Gel combs hang loose in the slots of a frame, and something has to keep them seated while the frame is handled. Users also want to take single combs out without tools. The frame is 164 x 122 mm with a central opening 148.6 mm wide; the comb bars lie flush with its top and are 164 mm long. Measured from the frame's centre, two hand knobs with M4 stems stand at x = ±51 mm, 57 mm toward the front. A fixed rail crosses 46.5 to 51.5 mm behind the centre, with a gap under it 158 mm wide and 1.8 mm high. The part gets wet and is washed in detergent.

Since the comb bars are flush with the frame, a flat sheet over them is all it takes. I use 1.5 mm acrylic, which slides into the 1.8 mm gap with 0.3 mm to spare. The rail then holds the rear edge down, and the two knobs clamp the front.

The sheet is 154 mm wide. That clears the gap by 2 mm at each side and reaches 2.7 mm past the opening's edges, over the seats of every comb bar. Its 122 mm length matches the frame.

Two 4.3 mm holes pass the M4 stems. With the knobs off, the sheet slides out forwards and frees all the combs. It is laser cut: only through cuts, and no cemented edges. The corners have a 2 mm radius.

The part in FreeCAD (millimetres):

```python
"""Comb cover. The front is toward -Y, and the frame's centre is at y = 9 (RACK_Y), not at the origin."""

import FreeCAD as App
import Part
from FreeCAD import Vector

RACK_L = 122
RACK_Y = 9
RACK_R = 2
KNOB_X = 51
KNOB_Y = -48
KNOBS = [(-KNOB_X, KNOB_Y), (KNOB_X, KNOB_Y)]
STEM_HOLE = 4.3
COVER_W, COVER_T = 154, 1.5

cover = Part.makeBox(COVER_W, RACK_L, COVER_T,
                     Vector(-COVER_W / 2, RACK_Y - RACK_L / 2, 0))
corners = [e for e in cover.Edges
           if abs(e.BoundBox.ZLength - COVER_T) < 0.01]
cover = cover.makeFillet(RACK_R, corners)

holes = [Part.makeCylinder(STEM_HOLE / 2, COVER_T + 2, Vector(x, y, -1))
         for x, y in KNOBS]
cover = cover.cut(holes)

result = cover
Part.show(result)
```
